Holds a 3 mm silicone tube over a pump rotor; clips on and off. Datum: rotor axis, x right, y up.

- Rollers reach 17 mm radius, every 60 degrees. Gap 1.6 mm, 0.3 mm of it from play.
- Tube level at y 9 outside. Stops 82 mm apart on it bear on the outer sides, to stretch it 3%; their 4.3 mm tongues rest 5.4 mm below it.
- Hinge: 6 mm rod at (-36, -2).
- Catch: 6 mm square bar at (40, -1.7), undercut 15 degrees.
- Release lever: pushes left at (38.4, -8.5), up to 2.4 mm.
- Adjuster: wheel 3.6 mm thick, 11.5 mm radius, on a 3 mm pin at (22.5, 39.6), with a 2.5 mm ball and 8 mm spring on its left. It moves the track's right end 0.86 mm, the gap at least 0.3 mm.
- Hand push 40 N; pitch 8.2 mm; 4,000 a year.

Hinge, track, latch and handle fit in one 8 mm thick moulding if the plastic can spring and slide, so it is acetal.

The track's radius is 17 + 1.6 - 0.3 = 18.3 mm. It holds this over about 90 degrees, more than the roller spacing, so one roller always seals. The track hangs on a 2.9 mm neck at its left end. The wheel presses on its right end, and about half of the 0.86 mm reaches the crest.

The left leg hooks round the rod, with a lip against sliding off. The right leg is a 2.4 mm thick latch. Full release strains it by 1.5 × 2.4 × 2.4 / 32² = 0.8%. The barb's 15-degree undercut pulls it in under load.

The outer sides are 84.5 mm apart, for the 3% stretch, and keyholes carry the tongues on their lips. The part is cored from behind and parted there, so no flash crosses the track.

The model, in CadQuery:

```python
"""Cartridge."""

import cadquery as cq
from math import atan2, copysign, cos, hypot, pi, radians, remainder, sin, sqrt, tan

FINE_DRAFT = 0.6
PLAY = 0.2  # of a fit in a moulding
HOOK = (-36, -2)
ROD_D = 6
BAR = 6
BAR_AT = (40, -1.7)
BAR_IN, BAR_TOP, BAR_UNDER = BAR_AT[0] - BAR / 2, BAR_AT[1] + BAR / 2, BAR_AT[1] - BAR / 2
PIN_D = 3
ROLLER_D = 8
ROLLER_R = 13
CARTRIDGE_T, CARTRIDGE_TOP, LEFT_LEG, RIGHT_LEG, HANDLE_UNDER = 8, 51.2, -43.3, 41.2, 32.7
TUBE_D, TUBE_BORE, TUBE_UP, LEAD_R = 3, 1, 9, 10
GIVE = 0.3  # what play and flex open under the tube's push
TRACK_R = ROLLER_R + ROLLER_D / 2 + 0.8 * (TUBE_D - TUBE_BORE) - GIVE  # under load it closes the tube to 0.8 of two walls
WINDOW_X = (-33, 30.5)
LATCH_T, LATCH_ROOT, LATCH_TIP, BARB, OVERTRAVEL = 2.4, 24, -13, 1.4, 0.6
UNDERCUT = 15  # of barb and bar, so that the load draws the latch in
HOOK_LIP, NECK_X, NECK_Y = 1.3, -22, (11.5, 14.4)
SEAT, SEAT_NECK, FORK = 4.4, 2.6, 3.4  # widths of the tube's way through both legs; the seat clears a 2 x 4 tube
RATCHET_AT = (22.5, 39.6)
RATCHET_T = 3.6
WHEEL_R = 11.5
BUMP, BUMP_R = (25, 27.5), 4
CORINGS = [(24.5, 27, 2.1), (34.6, 27.8, 1.4)]  # x, y, radius
BALL_D = 2.5
SPRING_FITTED = 8
BALL_R = WHEEL_R + 0.85
SPRING_X = RATCHET_AT[0] - BALL_R - BALL_D / 2 - SPRING_FITTED
STOP_UNDER = 5.4


def polar(r, angle, about=(0, 0)):
    return about[0] + r * cos(radians(angle)), about[1] + r * sin(radians(angle))


def outline(*corners):
    """An anticlockwise profile; a third number rounds that corner, a third tuple (x, y, turn) starts an arc about x, y."""
    path = []
    for before, (x, y, *more), after in zip(corners[-1:] + corners[:-1], corners, corners[1:] + corners[:1]):
        if not more or isinstance(more[0], tuple):
            path.append((x, y, more[0] if more else None))
            continue
        radius = more[0]
        a0 = atan2(y - before[1], x - before[0])
        a1 = atan2(after[1] - y, after[0] - x)
        bend = remainder(a1 - a0, 2 * pi)
        turn, reach = copysign(1, bend), radius * tan(abs(bend) / 2)
        x0, y0 = x - reach * cos(a0), y - reach * sin(a0)
        centre = (x0 - turn * radius * sin(a0), y0 + turn * radius * cos(a0), turn)
        path += [(x0, y0, centre), (x + reach * cos(a1), y + reach * sin(a1), None)]
    return path


def mirrored(*corners):
    """The same, from its right half."""
    return outline(*corners, *[(-x, *rest) for x, *rest in reversed(corners)])


def inward(start, end, x, y):
    """How far a point lies inside one edge of a profile, and the direction inwards."""
    x0, y0, arc = start
    if arc:
        cx, cy, turn = arc
        r = hypot(x - cx, y - cy)
        return turn * (hypot(x0 - cx, y0 - cy) - r), turn * (cx - x) / r, turn * (cy - y) / r
    length = hypot(end[0] - x0, end[1] - y0)
    u, v = (y0 - end[1]) / length, (end[0] - x0) / length
    return (x - x0) * u + (y - y0) * v, u, v


def section(path, z=0, inset=0):
    """The wire of a profile at height z, with every edge moved inwards and sharp corners kept sharp."""
    points = []
    for before, start, end in zip(path[-1:] + path[:-1], path, path[1:] + path[:1]):
        x, y = start[:2]
        for _ in range(6):
            d0, u0, v0 = inward(before, start, x, y)
            d1, u1, v1 = inward(start, end, x, y)
            e0, e1, cross = inset - d0, inset - d1, u0 * v1 - v0 * u1
            if abs(cross) < 1e-6:  # tangent edges
                x, y = x + e0 * u0, y + e0 * v0
            else:
                x, y = x + (e0 * v1 - e1 * v0) / cross, y + (u0 * e1 - u1 * e0) / cross
        points.append((x, y))
    edges = []
    for (_, _, arc), p, q in zip(path, points, points[1:] + points[:1]):
        a, b = cq.Vector(*p, z), cq.Vector(*q, z)
        if arc:
            cx, cy, turn = arc
            angle = atan2(p[1] - cy, p[0] - cx)
            sweep = turn * (atan2(q[1] - cy, q[0] - cx) - angle) % (2 * pi)
            r, middle = hypot(p[0] - cx, p[1] - cy), angle + turn * sweep / 2
            edges.append(cq.Edge.makeThreePointArc(a, cq.Vector(cx + r * cos(middle), cy + r * sin(middle), z), b))
        else:
            edges.append(cq.Edge.makeLine(a, b))
    return cq.Wire.assembleEdges(edges)


def drafted(path, z0, z1, angle=FINE_DRAFT):
    """A flat shape, extruded from z0 to z1 and narrowing on the way."""
    return cq.Solid.makeLoft([section(path, z0), section(path, z1, abs(z1 - z0) * tan(radians(angle)))], True)


def cartridge_outline():
    """Handle, hook leg, track on its springy neck, latch and stop post."""
    latch, barb, lead, play = BAR_IN - 0.03, BAR_UNDER - 0.03, TUBE_UP + TUBE_D / 2, ROD_D / 2 + PLAY / 2
    x, y, track_top, nose = HOOK[0], HOOK[1] + PLAY / 2 - 0.03, 26, BAR_IN + BARB
    roof, lip = y + play + HOOK_LIP, y - play + HOOK_LIP  # the tube's push seats the rod behind the lip
    jaws = [(LEFT_LEG, roof, 1), (x - 0.5, roof), (*polar(play, 50, (x, y)), (x, y, -1)), polar(play, 220, (x, y)), (x - 2.6, lip), (x - 4, lip, 0.5)]
    hook = [*jaws, (x - 4, y - 8, 1), (x + 9, y - 8, 6), (x + 9, y + 7, 3), (WINDOW_X[0], TUBE_UP - 1, 2)]
    lead_r = LEAD_R - TUBE_D / 2
    lead_y = lead + lead_r
    lead_x = sqrt((TRACK_R + lead_r) ** 2 - lead_y**2)
    share = TRACK_R / (TRACK_R + lead_r)
    arch = [(-lead_x, lead, (-lead_x, lead_y, 1)), (-lead_x * share, lead_y * share, (0, 0, -1)),
            (lead_x * share, lead_y * share, (lead_x, lead_y, 1)), (lead_x, lead)]
    track = [(WINDOW_X[0], NECK_Y[0], 1.5), (NECK_X - 2, NECK_Y[0], 2), (NECK_X, lead, 2), *arch, (23, lead, 1.5), (BUMP[0] + BUMP_R, 22, 3), (BUMP[0] + BUMP_R, BUMP[1], (*BUMP, 1)),
             (BUMP[0] - BUMP_R, BUMP[1]), (BUMP[0] - BUMP_R, track_top, 1), (NECK_X, track_top, 2), (NECK_X, NECK_Y[1], 2)]
    window = [(WINDOW_X[0], NECK_Y[1], 2), (WINDOW_X[0], 43.5, 1.5), (-22, 37, 1), (-22, HANDLE_UNDER, 1), (WINDOW_X[1], HANDLE_UNDER), (WINDOW_X[1], LATCH_ROOT + 3, 1)]
    catch = [(latch - LATCH_T, LATCH_ROOT, 2), (latch - LATCH_T, LATCH_TIP), (35.4, LATCH_TIP), (nose, barb - 3.8), (nose, barb + BARB * tan(radians(UNDERCUT))), (latch, barb), (latch, LATCH_ROOT, 0.7)]
    post = [(38.7, LATCH_ROOT, 0.7), (38.7, BAR_TOP + OVERTRAVEL), (RIGHT_LEG, BAR_TOP + OVERTRAVEL), (RIGHT_LEG, 25, 2)]
    handle = [(35.6, 30.6, 1), (38, 36, 6), (38, CARTRIDGE_TOP, 13), (LEFT_LEG, CARTRIDGE_TOP, 8)]
    return outline(*hook, *track, *window, *catch, *post, *handle)


def ratchet_slot():
    """The room between the cheeks, with the step that ends the ratchet's travel and the bore of its detent."""
    step = [polar(r, 167, RATCHET_AT) for r in (14, WHEEL_R + 0.6)]
    half, lean = RATCHET_T / 2 + 0.15, tan(radians(FINE_DRAFT))
    room = [(step[0][0], 70), *step, (step[1][0], HANDLE_UNDER - 0.2), (WINDOW_X[1], HANDLE_UNDER - 0.2), (35.6, 31), (70, 23), (70, 70)]
    wedge = [(8, -half), (70, -half - 62 * lean), (70, half + 62 * lean), (8, half)]
    bore = cq.Workplane("YZ", origin=(SPRING_X, RATCHET_AT[1], 0)).circle((BALL_D + PLAY) / 2).extrude(12)
    return (
        cq.Workplane("XY").polyline(room).close().extrude(CARTRIDGE_T, both=True)
        .intersect(cq.Workplane("XZ").polyline(wedge).close().extrude(80, both=True))
        .union(bore)
    )


def forks():
    """The keyhole through each leg: the tube is pushed up through its neck, and the stop's tongue lies on its lips."""
    lip = TUBE_UP - STOP_UNDER - 0.05
    keyhole = mirrored((FORK / 2, -20), (FORK / 2, lip - 1.6), (SEAT_NECK / 2, lip - 0.8), (SEAT_NECK / 2, lip), (SEAT / 2, lip), (SEAT / 2, TUBE_UP + SEAT / 2, 2))
    return [
        drafted(keyhole, 0, reach).moved(cq.Location(cq.Plane(origin=(x + way, 0, 0), xDir=(0, 0, way), normal=(-way, 0, 0))))
        for x, way, reach in ((LEFT_LEG, -1, 18), (RIGHT_LEG, 1, 10))
    ]


face = CARTRIDGE_T / 2
field = outline((-40, 13, 1), (-35.5, 13, 1), (-35.5, 45.5, 2), (-32, 45.5, 3), (-19.5, 39, 2), (-19.5, 36, 1), (6, 36, 1), (6, 48.3, 1), (-40, 48.3, 5))
coring = outline((-41, 13.3, 1), (-35.3, 13.3, 1), (-35.3, 44, 2), (-31, 44.6, 2), (-19.8, 38.4, 2), (-19.8, 35, 1), (8.6, 35, 1), (8.6, 40.5, 1), (6.6, 42, 1), (6.6, 49, 1), (-41, 49, 5.5))
web = (
    cq.Workplane(obj=section(outline((-19.7, 23.7, 1), (-19.7, 13, 1), (20.8, 13, 1), (26.5, 23.7, 1))))
    .toPending().extrude(2.2)
    .cut(cq.Workplane("XY").circle(TRACK_R + 2.3).extrude(2.2))
)

cartridge = cq.Workplane(obj=drafted(cartridge_outline(), -face, face))  # parted at its rear face, so that no flash crosses the track
for z in (-face, face - 2.2):
    cartridge = cartridge.cut(web.translate((0, 0, z)))
cartridge = cartridge.cut(cq.Workplane(obj=section(field, face)).toPending().extrude(-0.8))
cartridge = cartridge.cut(cq.Workplane(obj=drafted(coring, -face, -0.6)))  # coring from behind
for x, y, r in CORINGS:
    cartridge = cartridge.cut(cq.Workplane(obj=cq.Solid.makeCone(r, r - 0.08, 5.5, cq.Vector(x, y, -face), cq.Vector(0, 0, 1))))
cartridge = cartridge.union(cq.Workplane("YZ", origin=(SPRING_X - 1.5, RATCHET_AT[1], 0)).circle(2.7).extrude(10))
cartridge = cartridge.cut(ratchet_slot())
for fork in forks():
    cartridge = cartridge.cut(cq.Workplane(obj=fork))
cartridge = cartridge.cut(cq.Workplane("XY").pushPoints([RATCHET_AT]).circle(PIN_D / 2 - 0.04).extrude(CARTRIDGE_T, both=True))

result = cartridge
```
